Each pole of a power connector ends in a pad bolted to a terminal in the shelf. The pad closes off a flexible copper braid. Datum: the braid's end face, on its centre line.

- Current 600 A, at 5 A/mm² or less.
- Braid end pressed solid, 29 wide and 6 thick. A soft sleeve over the braid laps 1 mm on to the pad.
- Terminal with two M4 bolts, 10 mm apart, side by side across the braid; washers 9 mm in diameter.
- Pull of 150 N from the braid, straight or at 45 degrees.
- Either face may lie on the terminal.
- 100,000 a year.

The pad continues the braid's solid end, so it is copper of the same 6 x 29 mm section, and the butt weld joins equal faces. Two 4.3 mm holes leave 20.4 x 6 = 122 mm², which is 4.9 A/mm² even if all 600 A crossed that line. A straight pull of 150 N is only about 1.2 MPa there; at 45 degrees its sideways 106 N, 11.5 mm away at the weld, adds about 10 MPa of bending.

The pad is 18 mm long. The holes sit 11.5 mm from the weld, so the washers stay 6 mm clear of the sleeve, and 4.35 mm of copper remains beyond them. At 10 mm spacing the two washers have 1 mm between them.

It is blanked in one stroke, drilled in a jig, tumbled and nickel plated on its faces. The free corners are rounded to 3 mm. It is symmetrical through its thickness, so either face can go down.

The part in CadQuery (millimetres):

```python
"""Output pad."""

import cadquery as cq

BAR_T = 6
BAR_W = 29
PAD_L, PAD_R, BOLT_HOLE, PAD_PITCH, PAD_EDGE = 18, 3, 4.3, 10, 6.5  # ISO 273 fine holes for M4


def make_pad():
    return (
        cq.Workplane("YZ")
        .center(PAD_L / 2, 0)
        .rect(PAD_L, BAR_W)
        .center(PAD_L / 2 - PAD_EDGE, 0)
        .rarray(1, PAD_PITCH, 1, 2)
        .circle(BOLT_HOLE / 2)
        .extrude(BAR_T / 2, both=True)
        .edges("|X and >Y")
        .fillet(PAD_R)
    )


result = make_pad()
```
